A mower's petrol tank is made of two sheet pieces; this one closes the bottom, back and top. The other forms the front and both ends. It is 1.5 mm stainless, 580 mm wide and 149 mm high, with a 20 mm inside radius at its two upright front corners.

From the tank's lower front edge, on the middle line: the equipment box behind starts at 98 mm, and level with the tank's top edge the screw heads of its lid's hinges stand out to 92 mm. A filler neck of 35 mm bore goes on top, 45 mm back and 200 mm to the left. A tap goes underneath, 22 mm back on the middle line, and a vent on top, 45 mm back on the middle line; both have bosses 22 mm across with M10 threads. The tank must stay tight under vibration and on 30-degree banks. 300 a year.

Every seam is a possible leak, so I fold as many corners as I can. One strip of 1.5 mm stainless 304, bent twice into a U, gives bottom, back and top with no seam between them. It matches the other sheet in thickness, which suits TIG welding, and it does not rust where water settles under petrol.

The U is 90 mm deep, which leaves 8 mm to the box but only 2 mm to the hinges' screw heads, and 152 mm high, so the 149 mm sheet fits between its two flats. The flats' front corners are rounded to 21.5 mm, to follow the other sheet's outside.

The openings are laser-cut before folding: 35 mm for the neck, and 12 mm for tap and vent, which leaves each 22 mm boss a 5 mm seat to weld on.

CAD program (OpenSCAD, mm):

```openscad
// Tank wrap.

$fn = 96;

TANK_T = 1.5;
TANK_R = 20;
TANK_X0 = 362;
TANK_L = 90;
TANK_W = 580;
TANK_H = 152;
NECK_Y = -200;
NECK_BORE = 35;
OUTLET_X = 384;

t = TANK_T;
eps = 0.1;

// The side view of the tank, inset by d, with its bends rounded to r; it runs on past x = 0.
module side(d, r) {
    offset(r = r) offset(delta = -r)
        translate([-TANK_R, d])
            square([TANK_R + TANK_L - d, TANK_H - 2 * d]);
}

// The section of the folded sheet, with an inside radius t.
module folded() {
    difference() {
        side(0, 2 * t);
        side(t, t);
    }
}

// The outline from above, with the free corners of the flanges rounded.
module plan() {
    r = TANK_R + t;
    hull() {
        for (y = [-1, 1])
            translate([r, y * (TANK_W / 2 - r)])
                circle(r);
        translate([TANK_L, -TANK_W / 2])
            square([1, TANK_W]);
    }
}

difference() {
    intersection() {
        rotate([90, 0, 0])
            linear_extrude(TANK_W + 2 * eps, center = true)
                folded();
        translate([0, 0, -eps])
            linear_extrude(TANK_H + 2 * eps)
                plan();
    }
    translate([TANK_L / 2, NECK_Y, TANK_H])
        cylinder(h = 3 * t, d = NECK_BORE, center = true);
    for (p = [[OUTLET_X - TANK_X0, 0, 0], [TANK_L / 2, 0, TANK_H]])
        translate(p)
            cylinder(h = 3 * t, r = 6, center = true);
}
```
